Close the belt bay on the side of a robot's shoulder. Datum: swivel axis at floor level, y to the rear, z up, x sideways from the middle plane.

The casting offers a flat rim at x = 92. Its outline runs round these arcs (centre y, z; radius): (-80, 116; 6), (84, 116; 6), (42, 195; 50), a hollow 110 mm arc, (-50, 345; 76), and a hollow arc about (-170, 235; 80). Threaded bosses can stand anywhere just inside it. A 3 mm sponge strip lies on the rim. It seals at 1.9 mm and then pushes back with 0.1 N per mm. At each boss it widens to an 11 mm pad, whose 3.8 mm hole seals on the screw.

Inside, a pulley of 28 mm radius over its belt turns at (-50, 345), and one of 26 mm at (-31, 211). They reach x = 108. Outside, stay within x = 140. Under the lower edge, at z = 110, lies the swivel deck: its top is at z = 109 and reaches out to x = 98.

Coolant splashes it and people knock against it. It is in full view, and comes off for belt changes. 2,000 a year.

The cover is a curved shell that people see and bump, and 2,000 a year pays for a mould. It is ABS, moulded in its final colour, with a 2.5 mm wall.

It rises 23 mm from its rim to x = 117. Inside, the crown is at x = 114, 6 mm above the pulleys. The edges round over 18 mm, and behind a slanted crease the surface falls by 6° toward the lower rear corner, where no pulley needs the height. Everything narrows outward, so the part leaves the mould without slides.

Eight shoulder screws hold the rim. Each seats on the casting and passes a 3.1 mm ledge at the bottom of a notch. Its 5 mm shoulder therefore sets the sponge to 1.9 mm, however hard it is tightened. The holes are 4.8 mm for a 4 mm shoulder, to allow for uneven shrinkage.

The gate is on a small flat on the lower edge wall, out of sight and off the sealing face.

The model, in build123d:

```python
"""Shoulder belt cover."""

import math
from collections import namedtuple
from functools import cache
from build123d import *

J2_HEIGHT, J2_AHEAD = 345, 50
FOREARM_LENGTH = 340
CENTRE = (0, 0)
J2 = (-J2_AHEAD, J2_HEIGHT)
J5 = (-FOREARM_LENGTH, 0)


def polar(r, angle, at=CENTRE):
    return at[0] + r * math.cos(math.radians(angle)), at[1] + r * math.sin(math.radians(angle))


DRAFT = math.tan(math.radians(2))
SKIN, LEDGE, COVE = 2.5, 3.1, 1.5  # a cover's wall, its ledge under a screw, and the radius inside a facet's edge
GATE_WIDE, GATE_PROUD = 4, 0.5  # the flat for a cover's edge gate, on a hidden wall and off the sealing face
SPONGE_SHUT = 1.9
COVER_HOLE = 4.8  # ISO 273 coarse, for the scatter of the mouldings' shrinkage
TURRET_RIM = 92
TURRET_SIDE = [(-80, 116, 6), (84, 116, 6), (42, 195, 50), -110, (*J2, 76), (-170, 235, -80)]
FOREARM_RIM = 58
FOREARM_SIDE = [(*J5, 56), (-240, -649, -600), (-101, -21, 28), (-101, 21, 28), (-240, 649, -600)]
FOREARM_CREASE, FOREARM_SLANT, FOREARM_FLAT = (-282, 0), 33, 71.5  # ahead of a slanted crease the cover is flat
FOREARM_WELL = (-259, 0)
Cover = namedtuple("Cover", "side rim height edge slides screws gate")
SHOULDER_COVER = Cover(TURRET_SIDE, TURRET_RIM, 23, 18, {0: (40, -8), 1: (-30, -8), 2: (-18, 0), 5: (36, -34)}, [(0, 0.5), (0, 1.7), (1, 0.5), (2, 0.7), (4, 0.02), (4, 0.46), (4, 0.9), (5, 1.1)],
                       ((0, TURRET_SIDE[0][1] - TURRET_SIDE[0][2]), 270))
SHOULDER_CREASE, SHOULDER_SLANT, SHOULDER_FALL = (-20, 172), 49, 6  # behind a slanted crease the cover falls away to its lower corner
SHOULDER_COVE = 20  # from this far behind the crease the facet meets the walls steeply, and is rounded into them inside
FOREARM_COVER = Cover(FOREARM_SIDE, FOREARM_RIM, 16, 20, {2: (-6, 0), 3: (-6, 0)}, [(0, 0.02), (0, 0.5), (0, 0.75), (1, 1.05), (2, 0.1), (3, 0.9), (3, 1.95)],
                      ((FOREARM_SIDE[2][0] + FOREARM_SIDE[2][2], 0), 0))
SCREW_INSET, NOTCH = 5, 6.8
UP = {"+X": (1, 0, 0), "-X": (-1, 0, 0), "+Y": (0, 1, 0), "-Y": (0, -1, 0), "+Z": (0, 0, 1), "-Z": (0, 0, -1)}


def spot(up, at, h):
    """The point h along `up`; `at` holds its two other coordinates, in the order x, y, z."""
    point = list(at[:2])
    point.insert("XYZ".index(up[1]), h if up[0] == "+" else -h)
    return Vector(*point)


def facing(up, at, h):
    return Plane(spot(up, at, h), x_dir=spot(up, (1, 0), 0), z_dir=UP[up]).location


def bridge(a, r, b):
    """The circle of radius r that all but touches the circles a and b."""
    to_a, to_b, span = abs(r - a[2]) + 0.1, abs(r - b[2]) + 0.1, math.dist(a[:2], b[:2])
    swing = math.copysign(math.acos((to_a ** 2 + span ** 2 - to_b ** 2) / (2 * to_a * span)), r)
    return *polar(to_a, math.degrees(math.atan2(b[1] - a[1], b[0] - a[0]) + swing), a), r


def arcs(items, inset=0.0, least=1.5):
    """The arcs (centre, radius, start, sweep) of an outline that runs round circles like a belt."""
    circles = [c if isinstance(c, tuple) else bridge(a, c, b) for a, c, b in zip(items[-1:] + items, items, items[1:] + items)]
    normals = [math.degrees(math.atan2(b[1] - a[1], b[0] - a[0]) - math.acos((a[2] - b[2]) / math.dist(a[:2], b[:2])))
               for a, b in zip(circles, circles[1:] + circles[:1])]
    found = []
    for (u, v, r), start, end in zip(circles, normals[-1:] + normals, normals):
        sweep = (end - start) % 360 if r > 0 else -((start - end) % 360)
        short = max(min(least, r) - r + inset, 0) if r > 0 else 0
        centre = polar(-short / math.cos(math.radians(sweep / 2)), start + sweep / 2, (u, v))
        found.append((centre, r - inset + short, start, sweep))
    return found


def outline(up, circles, h, inset=0.0):
    bends = [[spot(up, polar(r, start + sweep * f, centre), h) for f in (0, 0.5, 1)] for centre, r, start, sweep in arcs(circles, inset)]
    return Wire([edge for a, b in zip(bends, bends[1:] + bends[:1]) for edge in (Edge.make_three_point_arc(*a), Edge.make_line(a[2], b[0]))])


def drafted(up, circles, root, tip, inset=0.0):
    """An outline at `tip` that grows by the draft toward `root`."""
    return Solid.make_loft([outline(up, circles, root, inset - DRAFT * abs(tip - root)), outline(up, circles, tip, inset)], ruled=True)


def spun(profile, place=Location()):
    """A closed (r, z) profile revolved about z."""
    return place * Solid.revolve(Face(Wire.make_polygon([(r, 0, z) for r, z in profile])), 360, Axis.Z)


def rod(up, at, d, low, high):
    return facing(up, at, low) * Solid.make_cylinder(d / 2, high - low)


def boss(up, at, d, root, tip):
    """A round boss, d across at its tip, with draft."""
    return spun([(0, root), (d / 2 + DRAFT * abs(tip - root), root), (d / 2, tip), (0, tip)], facing(up, at, 0))


def cut(*solids):
    add(list(solids), mode=Mode.SUBTRACT)


def cover_screws(cover):
    """Place and outward direction of each screw round a cover's rim."""
    bends, found = arcs(cover.side, SCREW_INSET), []
    for k, part in cover.screws:
        (centre, r, start, sweep), (next_centre, next_r, *_) = bends[k], bends[(k + 1) % len(bends)]
        at = polar(r, angle := start + sweep * min(part, 1), centre)
        found.append((polar(max(part - 1, 0) * math.dist(at, polar(next_r, angle, next_centre)), angle + 90, at), angle))
    return found


def dome_levels(height, edge, wall):
    """Height, inset and part of the way for the sections of a rounded edge."""
    quarter = [polar(1, 90 * k / 7) for k in range(7)] + [polar(1, 86)]
    return [((height - wall) * s, wall + (edge - wall) * (1 - c) + 0.07 * (height - wall) * s, 1 - c) for c, s in quarter]


def dome(up, circles, base, height, edge, slides, wall=0.0):
    def slid(part):
        return [(c[0] + slides[k][0] * part, c[1] + slides[k][1] * part, c[2]) if k in slides else c for k, c in enumerate(circles)]
    return Solid.make_loft([outline(up, slid(part), base + h, inset) for h, inset, part in dome_levels(height, edge, wall)])


def notches(up, screws, base, wall=0.0):
    """Recesses for the screw heads, open toward the rim."""
    return [drafted(up, [(*at, NOTCH / 2 + wall), (*polar(8, angle, at), NOTCH / 2 + 1.5 + wall)], base + 30, base - 1 if wall else base + LEDGE)
            for at, angle in screws]


def facet(up, crease, slant, level, corners, radius=12):
    """Shaves a cover along a slanted crease. The corners are (height over `level`, distance from the crease); a hollow crease is rounded."""
    with BuildSketch(Plane(spot(up, crease, level), x_dir=UP[up], z_dir=spot(up, polar(1, slant), 0))) as section:
        Polygon(*corners, *[CENTRE] * bool(radius), align=None)
        if radius:
            fillet(section.vertices().sort_by_distance((0, 0, 0))[0], radius)
    extrude(section.sketch, amount=220, both=True, mode=Mode.SUBTRACT)


def coved(up, room, near):
    """A cover's room with a fillet between its curved walls and the facet that lies over the place `near`."""
    flat = room.faces().filter_by(GeomType.PLANE).sort_by_distance(spot(up, near, room.bounding_box().max.dot(Vector(UP[up]))))[0]
    return room.fillet(COVE, [edge for edge in flat.edges() if edge.geom_type != GeomType.LINE])


def gate_pad(up, base, at, angle):
    """Adds the gate's flat to the wall that looks toward `angle`."""
    with BuildSketch(Plane(spot(up, polar(GATE_PROUD, angle, at), base), x_dir=spot(up, polar(1, angle), 0), z_dir=UP[up])) as pad:
        Rectangle(2, GATE_WIDE, align=(Align.MAX, Align.CENTER))
    extrude(pad.sketch, amount=SKIN)


def cover_forms(cover, up):
    base, screws = cover.rim + SPONGE_SHUT, cover_screws(cover)
    forms = []
    for wall in (0, SKIN):
        with BuildPart() as form:
            add(dome(up, cover.side, base, cover.height, cover.edge, cover.slides, wall))
            if cover is FOREARM_COVER:
                facet(up, FOREARM_CREASE, FOREARM_SLANT, FOREARM_FLAT - wall, [(0, -160), (10, -160), (10, 32)])
                if wall:
                    add(coved(up, form.solid(), J5), mode=Mode.REPLACE)
                plain, well = form.part, boss(up, FOREARM_WELL, 17 + 1.6 * wall, base + 30, base - 1 if wall else base + LEDGE)
                cut(well)
            if cover is SHOULDER_COVER:
                fall = [polar(s, 90 + SHOULDER_FALL) for s in (-20, 140)]
                facet(up, SHOULDER_CREASE, SHOULDER_SLANT, base + cover.height - wall, [fall[0], (10, -20), (10, 140), fall[1]], 0)
                if wall:
                    start, middle = (polar(s * SHOULDER_COVE, SHOULDER_SLANT - 90, SHOULDER_CREASE) for s in (1, 3))
                    corner, crown = form.solid().split(Plane(spot(up, start, base), z_dir=spot(up, middle, 0) - spot(up, start, 0)), Keep.BOTH)
                    add(crown.fuse(coved(up, corner, middle)), mode=Mode.REPLACE)
            recesses = notches(up, screws, base, 0.8 * wall)
            cut(*recesses)
            if wall and cover is FOREARM_COVER:  # the well and the notches are rounded into the skin
                fillet([edge for edge in new_edges(plain, well, *recesses, combined=form.part) if edge.center().dot(Vector(UP[up])) > base + 1], COVE)
            if not wall:
                gate_pad(up, base, *cover.gate)
                cut(*[rod(up, at, COVER_HOLE, base - 1, base + LEDGE + 1) for at in cover_holes(cover)])
        forms.append(form.part)
    return forms


def cover_holes(cover):
    return [at for at, _ in cover_screws(cover)] + [FOREARM_WELL] * (cover is FOREARM_COVER)


def shell(outside, room):
    with BuildPart() as cover:
        add(outside)
        cut(room)
    return cover.part


@cache
def make_shoulder_belt_cover():
    return shell(*cover_forms(SHOULDER_COVER, "+X"))


result = make_shoulder_belt_cover()
```
